A 40 mm square guide profile lies on a wooden bench and has to be held down from its side. Take the profile's flank as y = 0 and the bench as z = 0. The flank has a slot for M5 nuts, its centre at z = 14, and the nuts can sit anywhere along it. The bench has two M4 threads 60 mm apart at y = 18.5.

A carriage runs along the profile, and its roller screws pass at z = 20.6, 4.65 mm out from the flank. When a hand on the rail accelerates, this part takes up to 62 N along the profile. It is used indoors, where the audience can see it, and 35 are needed a year.

The job is a small angle: one leg against the profile, one on the bench. At 35 a year I mill it from 6061 bar and anodise it black.

The upright leg is 19 mm high, which leaves 1.6 mm under the passing roller screws, and 6 mm thick. The sole is 7 mm thick and 25 mm wide, so there is 4 mm of metal outside the bench holes.

The bench holes are fixed at 30 mm either side of the middle. I put the slot holes at 23 mm, at the slot's height of 14 mm. A button head there ends about 2 mm above the sole and stays clear of the bench screws, so a key reaches all four. The foot is 72 mm long. The 62 N is carried by friction under two M5 and two M4 screws, which is light work for them.

The model, in FreeCAD:

```python
"""Foot."""

import FreeCAD as App
import Part
from FreeCAD import Vector

CLEAR = {2: 2.4, 3: 3.4, 4: 4.5, 5: 5.5, 10: 11}
Y = Vector(0, 1, 0)
Z = Vector(0, 0, 1)
SLOT_Z = 14
FOOT_L, FOOT_W, FOOT_H, FOOT_WALL, FOOT_SOLE = 72, 25, 19, 6, 7
FOOT_RAIL_X, FOOT_BENCH_X, FOOT_BENCH_Y = 23, 30, 18.5


def hole(points, along, d, depth):
    """Plain holes from these points."""
    return [Part.makeCylinder(d / 2, depth, Vector(*p), along) for p in points]


def slab(xs, ys, zs):
    """A block between two values on each axis."""
    corner = Vector(min(xs), min(ys), min(zs))
    return Part.makeBox(*(abs(b - a) for a, b in (xs, ys, zs)), corner)


def both(half):
    return -half, half


foot = slab(both(FOOT_L / 2), (0, FOOT_W), (0, FOOT_SOLE))
foot = foot.fuse(slab(both(FOOT_L / 2), (0, FOOT_WALL), (0, FOOT_H))).removeSplitter()
foot = foot.cut(hole([(x, 0, SLOT_Z) for x in both(FOOT_RAIL_X)], Y, CLEAR[5], FOOT_WALL))
foot = foot.cut(hole([(x, FOOT_BENCH_Y, 0) for x in both(FOOT_BENCH_X)], Z, CLEAR[4], FOOT_SOLE))

result = foot
Part.show(result)
```
